Behind the faceplate of a CNC rotary table, this cover closes the main bearing against coolant and chips (IP54) and holds its outer ring. Heights run forward from the bearing's front face.
- Bearing: outer ring 228 to 260 mm across; the inner ring turns.
- Spindle: 218 mm collar up to 8 mm, then 210 mm up to the faceplate's back at 29 mm.
- Bearing seat: 260 mm bore, top face at 8.7 mm, twelve M8 threads on a 290 mm circle.
- Housing: a 330 mm recess surrounds the seat, straight up to 18 mm and then widening to the housing's front at 24 mm; coolant must not enter this gap.
- Seals to carry: a 210 x 240 x 15 lip seal on the spindle, and a V-ring, 250 mm inside, 263 mm outside and 8 mm high, which wipes the faceplate.
- Load: cutting and drive forces can pull the bearing towards the cover.
- We build 60 tables a year, with one cover each.

Three leak paths meet at this cover: along the spindle, round its own rim, and through the bearing seat's bore. Its screw heads get sealant. It is turned from a C45 ring and blackened.

The spigot is 9 mm long and the bearing seat's bore only 8.7 mm deep above the bearing. The cover therefore clamps the outer ring and leaves 0.3 mm under its flange. Its end is relieved by 2 mm inside 238 mm, clear of the turning inner ring.

The flange is 18 mm thick and ends 2 mm from the faceplate. An 8 mm V-ring does not fit that gap, so it sits in a groove 6 mm deep. Screw heads are sunk 1 mm below the face for the same reason.

The lip seal presses in from the front, against a ledge. One O-ring in the spigot seals the bearing seat's bore, and another in the 329 mm rim closes the gap to the housing.

The part in FreeCAD (millimetres):

```python
"""Front cover. Z points forward from the flange's underside, 9 mm in front of the bearing's front face.

The height constants count from the housing's back instead; there the bearing's front face is at 241.
"""

import FreeCAD as App
import Part
from FreeCAD import Vector
from math import cos, dist, radians, sin


def ring(circle, count, start=0):
    """Places on a bolt circle."""
    return [polar(circle / 2, start + 360 * k / count) for k in range(count)]


def polar(r, angle):
    return r * cos(radians(angle)), r * sin(radians(angle))


CLEAR = {3: 3.4, 5: 5.8, 6: 6.6, 8: 9, 10: 11, 16: 17.5}
HEAD = {6: 11, 8: 14.5, 16: 26}
GLAND_W = 4
GLAND_DEPTH = 2.5
WIDE_SLIP = 0.1
NOSE_Z = 270
FLANGE_D = 210
MAIN_BEARING = (200, 260, 25)
MAIN_Z = 216
MAIN_TOP = MAIN_Z + MAIN_BEARING[2]
COLLAR_D = 218
LEDGE_D = 238
FRONT_SEAL = (FLANGE_D, 240, 15)
SEAT_D = 329
FRONT_SCREWS = ring(290, 12)
FRONT_Z, FRONT_T, FRONT_SPIGOT, SINK = 250, 18, MAIN_BEARING[1] - WIDE_SLIP, 9
V_RING, V_GROOVE_D = (250, 263, 8), 268  # its lip wipes the faceplate's back


def relief(before, after, root, z0, z1):
    """A groove between two diameters, going up."""
    return [(before / 2, z0), (root / 2, z0), (root / 2, z1), (after / 2, z1)]


def gland(d, bore, z, depth=GLAND_DEPTH):
    """An O-ring's groove in a spigot."""
    return relief(d, d, bore - 2 * depth, z - GLAND_W / 2, z + GLAND_W / 2)


def broken(*corners):
    """A turned outline of (r, z); a third number chamfers that corner."""
    points = []
    for k, (r, z, *size) in enumerate(corners):
        if not size:
            points.append((r, z))
            continue
        for near in (corners[k - 1], corners[(k + 1) % len(corners)]):
            share = size[0] / dist((r, z), near[:2])
            points.append((r + share * (near[0] - r), z + share * (near[1] - z)))
    return points


def lowered(outline, z0):
    return [(r, z - z0) for r, z in outline]


FRONT_GLAND_Z = 245.5
RIM_GLAND_Z = 256
FRONT_COVER = lowered(broken(
    (FRONT_SPIGOT / 2, MAIN_TOP, 0.5), *gland(FRONT_SPIGOT, MAIN_BEARING[1], FRONT_GLAND_Z), (FRONT_SPIGOT / 2, FRONT_Z),
    (SEAT_D / 2, FRONT_Z, 1), *gland(SEAT_D, SEAT_D + 1, RIM_GLAND_Z), (SEAT_D / 2, FRONT_Z + FRONT_T, 2),
    (V_GROOVE_D / 2, FRONT_Z + FRONT_T), (V_GROOVE_D / 2, NOSE_Z - V_RING[2]), (V_RING[0] / 2, NOSE_Z - V_RING[2]),
    (V_RING[0] / 2, FRONT_Z + FRONT_T), (FRONT_SEAL[1] / 2, FRONT_Z + FRONT_T, 1),
    (FRONT_SEAL[1] / 2, FRONT_Z + 2.5), (COLLAR_D / 2 + 3, FRONT_Z + 2.5), (COLLAR_D / 2 + 3, MAIN_TOP + 2),
    (LEDGE_D / 2, MAIN_TOP + 2), (LEDGE_D / 2, MAIN_TOP)), FRONT_Z)


def above(z, places):
    return [Vector(x, y, z) for x, y in places]


def turned(outline):
    points = [Vector(r, 0, z) for r, z in outline]
    profile = Part.Face(Part.makePolygon(points + points[:1]))
    return profile.revolve(Vector(0, 0, 0), Vector(0, 0, 1), 360)


def counterbore(body, places, size, sink):
    down = Vector(0, 0, -1)
    tools = []
    for place in places:
        through = place.z - body.BoundBox.ZMin + 1
        tools.append(Part.makeCylinder(CLEAR[size] / 2, through, place, down))
        tools.append(Part.makeCylinder(HEAD[size] / 2, sink, place, down))
    return body.cut(tools)


cover = turned(FRONT_COVER)
cover = counterbore(cover, above(FRONT_T, FRONT_SCREWS), 8, SINK)

result = cover
Part.show(result)
```
